The front of a sweeper, with both brush arms, must come off the frame as one unit. This part is that unit's root, and everything else on the unit stands on it.

Datum: the middle of the frame's bolt pattern.
- Frame: a flat plate 480 × 140 mm with four M12 bolts at ±125 across and ±45 up.
- Hoses pass at ±64 across, level with the datum, in bushes for 50 mm holes.
- Each arm's mast has two bearing ears, 80 mm wide, at ±250 across, 4 mm below and 134 mm above the datum.
- Two upright boom plates stand at ±29, from 25 below to 160 above.
- A hose hoop of 12 mm rod stands on its top at ±370, 160 above.
- An arm pulls its upper ear forward with 1.2 kN, and up to 3.5 kN over potholes.
- 150 a year, in road spray.

Frame, ears and booms meet the part squarely from behind or in front, so this is a flat plate: 10 mm S235, laser-cut, welded to the ears and booms, then painted. Four 13.5 mm holes take the M12 bolts, and two 50 mm holes line up with the frame's hose ways.

The worst load is the upper ear's pull. The ear sits 153 mm from the nearest bolt, so 3.5 kN bends the plate with 536 N·m. A strip about 200 mm wide has a section modulus of 3,300 mm³ and sees roughly 160 MPa, under the steel's 235. Plate of 8 mm would reach 250 MPa.

The outline follows what stands on it. It's 600 mm wide at the lower ears, which leaves 10 mm beside each for the weld. Near the top it flares to 772 mm to carry the hoop's feet. It reaches from 70 mm below the datum to 160 mm above.

The part in build123d (millimetres):

```python
"""Back plate. x runs across and y up; the middle of the bolt pattern lies at y = 410."""

import math
from build123d import *

CLEAR = {3: 3.4, 5: 5.5, 6: 6.6, 8: 9, 10: 11, 12: 13.5, 16: 17.5, 20: 21}  # clearance holes
FACE_T, CARRIER_BOLTS = 10, [(x, z) for x in (-125, 125) for z in (365, 455)]
NOSE_WAY = 64
WAY_Z = 410
WAY_D = 44
WAY_HOLE = WAY_D + 6
HOOP_X = 370
BACK_TOP = 570


def sin(degrees):
    return math.sin(math.radians(degrees))


def tan(degrees):
    return math.tan(math.radians(degrees))


def trace(corners, closed=True):
    """Lines and arcs through corners (point, radius)."""
    stops = []
    for k, (here, radius) in enumerate(corners):
        if not radius or not closed and k in (0, len(corners) - 1):
            stops.append((here, None, here))
            continue
        back, on = (corners[k - 1][0] - here).normalized(), (corners[(k + 1) % len(corners)][0] - here).normalized()
        half = back.get_angle(on) / 2
        stops.append((here + back * radius / tan(half), here + (back + on).normalized() * (radius / sin(half) - radius), here + on * radius / tan(half)))
    edges = []
    for k, (start, middle, end) in enumerate(stops):
        if middle is not None:
            edges.append(Edge.make_three_point_arc(start, middle, end))
        if (closed or k < len(stops) - 1) and (stops[(k + 1) % len(stops)][0] - end).length > 1e-6:
            edges.append(Edge.make_line(end, stops[(k + 1) % len(stops)][0]))
    return Wire(edges)


def outline(corners, plane=Plane.XY, radius=0):
    """A sketch through corners (x, y) or (x, y, radius)."""
    turn = sum(a[0] * b[1] - a[1] * b[0] for a, b in zip(corners, corners[1:] + corners[:1]))
    return plane * Face(trace([(Vector(*c[:2]), c[2] if len(c) > 2 else radius) for c in corners[:: 1 if turn > 0 else -1]]))


def plate(sketch, t, mode=Mode.ADD):
    extrude(sketch, t / 2, both=True, mode=mode)


def holes(d, spots, plane=Plane.XY, depth=4000):
    with Locations([Location(plane) * Pos(*s) for s in spots]):
        Cylinder(d / 2, depth, mode=Mode.SUBTRACT)


with BuildPart() as p:
    half = [(300, 340, 12), (300, 470, 30), (HOOP_X + 16, 520, 12), (HOOP_X + 16, BACK_TOP, 6)]
    plate(outline(half + [(-c[0], *c[1:]) for c in half[::-1]]), FACE_T)
    holes(CLEAR[12], CARRIER_BOLTS)
    holes(WAY_HOLE, [(-NOSE_WAY, WAY_Z), (NOSE_WAY, WAY_Z)])

result = p.part
```
